Needed: the contact piece on the rod of a small clamping cylinder. It pushes the front edge of a workpiece's foot until the foot meets a fixed stop.

Datum: the centre of the rod's end face, with the rod drawn in.

- Rod: 10 mm diameter, with an M4 thread 11 mm deep in its end. The rod is free to turn. Stroke 15 mm, force 170 N.
- The foot's front edge lies 10.5 mm ahead for the longest part and 20.5 mm ahead for the shortest.
- The foot reaches from 6 mm below to 8 mm above the rod's axis and is wide enough for any contact up to 100 mm.
- The floor that the foot slides on is 6 mm below the axis; this piece must not drag on it.
- It must be easy to exchange for other workpieces.
- One a year, for a dry laboratory.

The two foot lengths settle the thickness. It must be under 10.5 mm to let the longest foot in, and over 20.5 − 15 = 5.5 mm to reach the shortest. I take 8 mm, the middle.

The bar is 60 mm wide, so it squares the foot against the stop. It is 13.4 mm high, from 5.4 mm below the axis to 8 mm above. That leaves 0.6 mm over the floor. The same gap keeps the free rod from turning: an end of the bar touches the floor after about 1°.

One countersunk M4 screw holds it, flush with the contact face, and makes it quick to change. Counting only the 4.4 mm of height beside the countersink, an even 170 N gives 85 × 15 / 47 = 27 MPa, which is low for aluminium 6061-T6. The land below the countersink is thin, 0.9 mm. The bar is milled from plate and anodised against wear.

CAD program (build123d, mm):

```python
"""Pusher."""

from build123d import *

X = Vector(1, 0, 0)
Y = Vector(0, 1, 0)
CLEARANCE = {3: 3.4, 4: 4.5, 5: 5.5, 6: 6.6}
PUSH_Z = 18
PUSHER_W, PUSHER_T, PUSHER_Z = 60, 8, (12.6, 26)


def span(size):
    """A pair stands as it is; a single size lies about the middle."""
    return sorted(size) if isinstance(size, (tuple, list)) else (-size / 2, size / 2)


def seats(points, way, sink=0):
    """Places whose -z points along way, sunk so far below each point."""
    across = X if abs(way.X) < 0.9 else Y
    return [Plane(Vector(p) + way * sink, x_dir=across, z_dir=-way).location for p in points]


def block(x, y, z, mode=Mode.ADD):
    x, y, z = span(x), span(y), span(z)
    with Locations((x[0], y[0], z[0])):
        Box(x[1] - x[0], y[1] - y[0], z[1] - z[0], align=Align.MIN, mode=mode)


def rods(d, points, way, length, sink=0, mode=Mode.ADD):
    with Locations(*seats(points, way, sink)):
        Cylinder(d / 2, length, align=(Align.CENTER, Align.CENTER, Align.MAX), mode=mode)


def drill(d, points, way, depth, sink=0):
    rods(d, points, way, depth, sink, Mode.SUBTRACT)


def taper(d, small, points, way):
    """A 90 degree countersink from d down to small."""
    with Locations(*seats(points, way)):
        Cone(small / 2, d / 2, (d - small) / 2, align=(Align.CENTER, Align.CENTER, Align.MAX), mode=Mode.SUBTRACT)


def countersink(m, points, way, through):
    drill(CLEARANCE[m], points, way, through)
    taper(2.24 * m, CLEARANCE[m], points, way)


with BuildPart() as pusher:
    block(PUSHER_W, (0, PUSHER_T), (PUSHER_Z[0] - PUSH_Z, PUSHER_Z[1] - PUSH_Z))
    countersink(4, [(0, PUSHER_T, 0)], -Y, PUSHER_T)

result = pusher.part
```
